Hot spatter and metal dust fly round the torch lifter of a plasma table, whose screw, rods and switches need a cover that comes off for greasing. Measured from the carriage plate's front face, on the centre line and level with the lifter's underside, the lifter is 85 mm wide and 189 mm high, and its end blocks have M3 threads in both sides, 28 mm forward, at heights of 6 and 184 mm. Inside, a 70 mm wide pad that carries the torch moves up and down with its face 57 mm forward; from it a 26 mm wide neck runs out to the torch's clamp, whose ring begins 92 mm forward, and the neck's top edge rises to a height of 50 mm; the yearly number is 500.

Three sides need closing: the front and both flanks. One sheet folded to a U closes them with two bends and no seam. Steel stands hot droplets, so it is 1.5 mm DC01, laser-cut, tumbled because hands take it off, and powder coated.

- **Fit:** 85 mm inside, so the flanks lie against the end blocks. Four 3.4 mm holes take M3 screws from the sides, where a key reaches them past the torch.
- **Depth:** the front's inner face lies 58.5 mm forward, 1.5 mm clear of the moving pad. Its outer face, at 60 mm, stays 32 mm from the clamp's ring.
- **Rear edges:** they end 0.5 mm short of the carriage plate, so the cover seats on the blocks and not on the plate.
- **Slot:** the neck has to rise through the front. A slot 30 mm wide and 54 mm high, open at the bottom, gives it 2 mm on each side and 4 mm above. Some dust can enter there and through the open underside.

CAD program (build123d, mm):

```python
"""Lifter cover."""

from build123d import *

UP = (0, 0, 1)
RIGHT = (1, 0, 0)
REAR = (0, 1, 0)
BOTH = (-1, 1)
CUT = Mode.SUBTRACT
CLEAR = {2: 2.4, 3: 3.4, 4: 4.5, 5: 5.5, 6: 6.6, 8: 9, 12: 13}  # clearance holes
SHEET_T = 1.5
Z_TRAVEL = 100
LIFTER_W = 85
LIFTER_D = 58.5
LIFTER_LOW = 1096
LIFTER_TOP = 1285
LIFTER_FOOT_T, LIFTER_HEAD_T = 12, 10
LIFT_DOWN = 40
COVER_SCREW_Y = -28
FLOAT = 6
CLAMP_Z = 1056
CLAMP_H = 24
CLAMP_NECK = 26


def at(x, y, z, way=UP, across=None):
    """A place whose z axis points along way."""
    return Location(Plane((x, y, z), x_dir=across or (REAR if abs(way[0]) > 0.9 else RIGHT), z_dir=way))


def boss(d, z0, z1, places=((0, 0, 0),), mode=Mode.ADD):
    with Locations(*places), Locations((0, 0, (z0 + z1) / 2)):
        Cylinder(d / 2, abs(z1 - z0), mode=mode)


def holes(d, depth, places):
    """Holes that go in against each place's z axis."""
    boss(d, -depth, 0, places, CUT)


def rounded(w, h, r, plane=Plane.XY, centres=((0, 0),)):
    with BuildSketch(plane) as sketch:
        with Locations(*centres):
            RectangleRounded(w, h, r)
    return sketch.sketch


def folded(points, t, plane=Plane.XY, r=None):
    """The section of a bent sheet. The points are the corners of one face; the metal lies to their left."""
    line = [Vector(p) for p in points]
    ways = [(b - a).normalized() for a, b in zip(line, line[1:])]
    lefts = [Vector(-w.Y, w.X) for w in ways]
    other = [p + (m + n) * (t / (1 + m.dot(n))) for p, m, n in zip(line, lefts[:1] + lefts, lefts + lefts[-1:])]
    with BuildSketch(plane) as sketch:
        with BuildLine():
            Polyline(*line, *other[::-1], close=True)
        make_face()
        for k in range(1, len(line) - 1):
            inner, outer = (other[k], line[k]) if ways[k - 1].cross(ways[k]).Z > 0 else (line[k], other[k])
            for corner, radius in ((inner, r or t), (outer, (r or t) + t)):
                fillet(sketch.vertices().sort_by_distance(corner)[0], radius)
    return sketch.sketch


END_SCREW_ZS = (LIFTER_LOW + LIFTER_FOOT_T / 2, LIFTER_TOP - LIFTER_HEAD_T / 2)

half, front = LIFTER_W / 2 + SHEET_T, -LIFTER_D - SHEET_T
with BuildPart() as cover:
    extrude(folded([(-half, -0.5), (-half, front), (half, front), (half, -0.5)], SHEET_T), LIFTER_TOP - LIFTER_LOW, dir=UP)
    rise = CLAMP_Z + CLAMP_H + Z_TRAVEL - LIFT_DOWN + FLOAT + 4 - LIFTER_LOW
    extrude(rounded(CLAMP_NECK + 4, 2 * rise, 2, Plane.XZ.offset(-front)), -SHEET_T, mode=CUT)  # the clamp rises into this slot
    holes(CLEAR[3], SHEET_T, [at(s * half, COVER_SCREW_Y, z - LIFTER_LOW, (s, 0, 0)) for s in BOTH for z in END_SCREW_ZS])

result = cover.part
```
